Design the cupboard floor of a bathroom cabinet, 10,000 a year. It also carries an upright divider with drawers hung on it.

Measure from the left side's inner face, the cabinet's front plane and the floor.

- Side panels stand at 0 and 738 across; both are 15 mm thick and run past it above and below.
- A plinth touches its underside at depth 0–18, height 92.
- The divider stands on it at 490–505 across, depth 0–427.
- A rear rail stands on it at depth 427–442.
- The wall is at depth 445.
- Loads: 200 N of goods at mid-span and 200 N through the divider.
- Bottles drip on the upper face, which is wiped and seen whenever a door opens. The underside is never seen.

Two loads meet on a 738 mm span. Ignoring the plinth, the moment at mid-span is 36.9 Nm from the goods and 24 Nm from the divider. A board 445 deep and 15 thick has a section modulus of 16,700 mm³, so the stress is 3.7 MPa. That is low for MDF; slow sag still needs a test.

The board is sawn from MDF, painted white, and banded with 1 mm PVC on its front edge, the only one on show.

The cams that pull it to the sides go into the underside, 34 mm from each end, so no open cam hole collects drips. Each end has two, at depths 50 and 395, with dowels at 82 and 363. The cam holes are 12 deep and leave 3 mm above.

The divider's bolts and dowels enter from above, where the divider covers them.

The model, in FreeCAD:

```python
"""Bottom, drawn upside down: the origin is in the middle of its underside, +X points right, +Y to the cabinet's front and +Z down."""

import FreeCAD as App
import Part
from FreeCAD import Vector

T = 15
BAND_T = 1  # PVC edge band, within the boards' sizes
RAIL_T = 18  # the divider stops this far short of the board's back edge
WIDTH, DEPTH = 768, 445
INNER = WIDTH - 2 * T
DIVIDER_L = DEPTH - RAIL_T
GAP = 3
FRONT_W = 254
COLUMN = FRONT_W + GAP
DIVIDER_X = COLUMN / 2
BORE_DEEP = 12
CAM_D = 15
CAM_REACH = 34
BOLT_PILOT = 5
BOLT_HOLE = 8
BOLT_HOLE_DEEP = 30
DOWEL_D, DOWEL_L, DOWEL_IN_FACE = 6, 30, 10
SYSTEM, JOINT_INSET = 32, 50


def pair(apart):
    return (-apart / 2, apart / 2)


def long_joint(board, seat, inward, span, bolt_d, bolt_deep, dowel_deep):
    """Bolt and dowel holes in a row along Y, from the seat's middle."""
    holes = []
    for y in pair(span - 2 * JOINT_INSET):
        holes.append(Part.makeCylinder(bolt_d / 2, bolt_deep, seat + Vector(0, y, 0), inward))
    for y in pair(span - 2 * (JOINT_INSET + SYSTEM)):
        holes.append(Part.makeCylinder(DOWEL_D / 2, dowel_deep, seat + Vector(0, y, 0), inward))
    return board.cut(holes)


# The board, less the band on its front edge
part = Part.makeBox(INNER, DEPTH - BAND_T, T, Vector(-INNER / 2, -DEPTH / 2, -T))

# Joints with the sides
for end in (1, -1):
    seat = Vector(end * INNER / 2, 0, -T / 2)
    part = long_joint(part, seat, Vector(-end, 0, 0), DEPTH, BOLT_HOLE, BOLT_HOLE_DEEP, DOWEL_L - DOWEL_IN_FACE + 1)
cams = [
    Part.makeCylinder(CAM_D / 2, BORE_DEEP, Vector(x, y, -BORE_DEEP))
    for x in pair(INNER - 2 * CAM_REACH)
    for y in pair(DEPTH - 2 * JOINT_INSET)
]
part = part.cut(cams)

# Joint with the divider, on the opposite face to the cams
seat = Vector(DIVIDER_X, (DEPTH - DIVIDER_L) / 2, -T)
part = long_joint(part, seat, Vector(0, 0, 1), DIVIDER_L, BOLT_PILOT, BORE_DEEP, DOWEL_IN_FACE + 1)

result = part
Part.show(result)
```
